In a miniature linear servo, a slider runs along a channel and is pushed upward at one end whenever its tall arm is loaded. The cover closes this channel and is the slider's upper guide.

Heights from the board's top, lengths and widths from the channel's middle, in mm:
- End walls: outer faces at ±7.55, 1 thick, tops at 4.2, with a 3.1 wide gap between two posts on each.
- Rails between the walls: sides at ±2.05, undersides at 0.3, open below until the board is fitted.
- Keys on both rails: 6.0 long at mid-length, 1.25 high, out to ±2.2.
- Slider: 3.8 wide, top at 4.16; its arm, 2.8 long and 1.0 thick, travels ±4.05.
- Motor can: 2.29 from the centreline on one side.
- Bare tracks on the board below.
- Upward load: 5.2 N at either end of the slider, jammed.

50,000 are needed a year, for damp air.

The guide must be stiff in almost no height, beside a motor only 2.29 mm away. Stainless 304 sheet of 0.15 mm does that and doesn't rust. A progressive die suits the quantity.

It is a channel 4.4 mm wide, which leaves 0.09 mm to the motor. The roof lies on the end walls at 4.2 mm, so the slider has 0.04 mm above it. A tongue at each end drops between the posts, and the rails locate the walls sideways.

The slot is 1.5 mm wide, 0.25 mm clear of the arm on each side, and 14.1 mm long, well past the arm's 10.9 mm sweep. Notches 6.2 mm long, up to 1.35 mm above the board, fit over the keys and fix the cover lengthwise.

The notches leave four wall ends. Once the cover is on, their edges are folded 0.6 mm inward under the rails, and these tabs take the upward load. The lowest metal stays 0.15 mm off the board's tracks.

The model, in FreeCAD:

```python
"""Cover. A folded channel; z = 0 is its top face. As stamped, its walls run straight on where the tabs will be."""

import math
import FreeCAD as App
import Part
from FreeCAD import Vector

COVER_T, COVER_BEND_R = 0.15, 0.3
CHANNEL_L, CHANNEL_W, CHANNEL_H = 15.1, 4.4, 4.35
ROOF_Z = CHANNEL_H - COVER_T  # its underside, which lies on the end walls
END_WALL = 1
COVER_GAP = 0.1  # to the end walls, the posts, the keys and the cage that holds the motor
COVER_LIFT = 0.15  # its lower edges stay clear of the board's tracks
TONGUE_W = 2.9
SLOT_L, SLOT_W = 14.1, 1.5
NOTCH_L, NOTCH_H = 6.2, 1.35
COVER_CORNER_R = 0.2
TAB, TAB_R = 0.6, 0.15  # once the cover is on, the lower edges of both walls are folded in under the rails
BLANK_H = ROOF_Z - COVER_LIFT + math.pi / 2 * (TAB_R + COVER_T / 2) + TAB - 2 * TAB_R  # the cover's height before that
RAILS_W = CHANNEL_W - 2 * COVER_T
folded = True

wall_l, depth = CHANNEL_L - 2 * END_WALL - 2 * COVER_GAP, CHANNEL_H - COVER_LIFT


def section(height, inset):
    """The channel's rounded section over the length of its walls, its sides moved in by inset."""
    width, bottom = CHANNEL_W - 2 * inset, inset - height
    body = Part.makeBox(wall_l, width, height - 2 * inset, Vector(-wall_l / 2, -width / 2, bottom))
    for z, radius in ((-inset, COVER_BEND_R), (bottom, TAB_R)):
        edges = [e for e in body.Edges if abs(e.Length - wall_l) < 1e-6 and abs(e.CenterOfMass.z - z) < 1e-6]
        body = body.makeFillet(radius + COVER_T - inset, edges)
    return body


height = depth if folded else 2 * depth
cover = section(height, 0).cut(section(height, COVER_T))
if folded:
    opening_w = RAILS_W - 2 * TAB
    opening = Part.makeBox(wall_l, opening_w, 4 * COVER_T,
                           Vector(-wall_l / 2, -opening_w / 2, -depth - 2 * COVER_T))
else:
    opening = Part.makeBox(wall_l, 2 * CHANNEL_W, 2 * depth,
                           Vector(-wall_l / 2, -CHANNEL_W, -BLANK_H - 2 * depth))
cover = cover.cut(opening)

tongue = Part.makeBox(CHANNEL_L, TONGUE_W, COVER_T, Vector(-CHANNEL_L / 2, -TONGUE_W / 2, -COVER_T))
cover = cover.fuse(tongue).removeSplitter()
# the roots of the tongues and, when folded, the corners of the tabs
roots = [e for e in cover.Edges
         if abs(e.Length - COVER_T) < 1e-6 and abs(abs(e.CenterOfMass.y) - TONGUE_W / 2) < 1e-6]
cover = cover.makeFillet(COVER_CORNER_R,
                         [e for e in roots if abs(e.CenterOfMass.x) < CHANNEL_L / 2 - COVER_GAP])

slot = Part.makeBox(SLOT_L, SLOT_W, COVER_T, Vector(-SLOT_L / 2, -SLOT_W / 2, -COVER_T))
slot = slot.makeFillet(COVER_CORNER_R, [e for e in slot.Edges if abs(e.Length - COVER_T) < 1e-6])

notch = Part.makeBox(NOTCH_L, 2 * CHANNEL_W, 2 * NOTCH_H,
                     Vector(-NOTCH_L / 2, -CHANNEL_W, -CHANNEL_H - NOTCH_H))
notch = notch.makeFillet(COVER_CORNER_R, [e for e in notch.Edges if abs(e.Length - 2 * CHANNEL_W) < 1e-6])

result = cover.cut(slot).cut(notch).removeSplitter()
Part.show(result)
```
